Three inductive sensors, M8 x 1 with locknuts 13 mm across flats, watch moving parts inside a cylinder bracket, and this piece holds them and closes the window they look through. Lengths are from the bracket's front face, heights from the cylinder's axis. The window runs from 20 to 71 mm and 43 mm up and down, in a flat side face that starts at 13 mm, behind a flange. Two M5 threads sit at 80 mm, 30 mm above and below the axis. The sensors' centres must stand at 45, 55.5 and 63 mm, each within 12 mm of the axis in height. All three must be shifted together by up to 2 mm each way at set-up, with the window still closed. The surroundings are oily, with some chips. Quantity: 300 yearly.

One flat plate carries all three sensors, so a single shift sets them together. Two slots, 5.5 mm wide, let it move 2 mm each way under its M5 screws.

It runs from 16 to 90 mm and stands 46 mm up and down. Even when shifted, it overlaps the window's front edge by 2 mm and stays 1 mm clear of the flange.

Along the axis the sensors are only 7.5 and 10.5 mm apart, and their nuts measure 15 mm over the corners. So I stagger them: 8 mm above the axis, 8 below, and 10.5 above. The centres are then at least 18 mm apart, and each nut can turn.

The plate is 4.76 mm thick, which gives nearly five turns of M8 x 1 thread; the locknut does the rest. It is laser cut from mild steel, then tapped and powder coated against the oily mist, with the three threads plugged so that the coat doesn't clog them.

The model, in FreeCAD:

```python
"""Sensor plate. X runs from the bracket's front face, Y down from the cylinder's axis, and Z outward from the bracket's side face."""

import FreeCAD as App
import Part
from FreeCAD import Vector

X_TAIL = 316
STROKE = 5
GAP = 2
SEAT_T = 5
NUT_FLANGE_T = 5
STACK_L = 43.5
X_STACK = X_TAIL + SEAT_T
X_SPRING_NUT = X_STACK + STACK_L
X_PUSH = X_SPRING_NUT + NUT_FLANGE_T + GAP
X_CASE = 230
CASE_T = 84
X_PLATE = X_CASE + CASE_T
BRACKET_L = 89
EAR_T = 10
WINDOW_H = 86
PUSH_T = 5
SENSOR_T = 4.76
SENSORS = {"RELEASED": (X_SPRING_NUT - STROKE - 0.5, 8), "CLAMPED": (X_SPRING_NUT + NUT_FLANGE_T, -8),
           "RETRACTED": (X_PUSH + PUSH_T + 0.5, 10.5)}

SENSOR_TAPS = [(x - X_PLATE, -y) for x, y in SENSORS.values()]
SENSOR_TAP_D = 8
SENSOR_PLATE_HOLES = [(BRACKET_L - 9, y) for y in (-30, 30)]
SENSOR_PLATE_HOLE_D = 5.5


def slot(x, y, length, d, depth):
    """A slot along X, with length between the centres of its ends."""
    a, r = length / 2, d / 2
    wire = Part.Wire([
        Part.LineSegment(Vector(x - a, y - r, 0), Vector(x + a, y - r, 0)).toShape(),
        Part.Arc(Vector(x + a, y - r, 0), Vector(x + a + r, y, 0), Vector(x + a, y + r, 0)).toShape(),
        Part.LineSegment(Vector(x + a, y + r, 0), Vector(x - a, y + r, 0)).toShape(),
        Part.Arc(Vector(x - a, y + r, 0), Vector(x - a - r, y, 0), Vector(x - a, y - r, 0)).toShape(),
    ])
    return Part.Face(wire).extrude(Vector(0, 0, depth))


def sensor_plate_blank():  # closes the bracket's window, and shifts 2 each way on its slots to set the sensors
    length, width = BRACKET_L - EAR_T - 5, WINDOW_H + 6
    blank = Part.makeBox(length, width, SENSOR_T, Vector(EAR_T + 6, -width / 2, 0))
    corners = [e for e in blank.Edges if e.BoundBox.ZLength > SENSOR_T / 2]
    blank = blank.makeFillet(4, corners)
    return blank.cut([slot(x, y, 4, SENSOR_PLATE_HOLE_D, SENSOR_T) for x, y in SENSOR_PLATE_HOLES])


plate = sensor_plate_blank()
plate = plate.cut([Part.makeCylinder(SENSOR_TAP_D / 2, SENSOR_T + 2, Vector(x, y, -2)) for x, y in SENSOR_TAPS])

result = plate
Part.show(result)
```
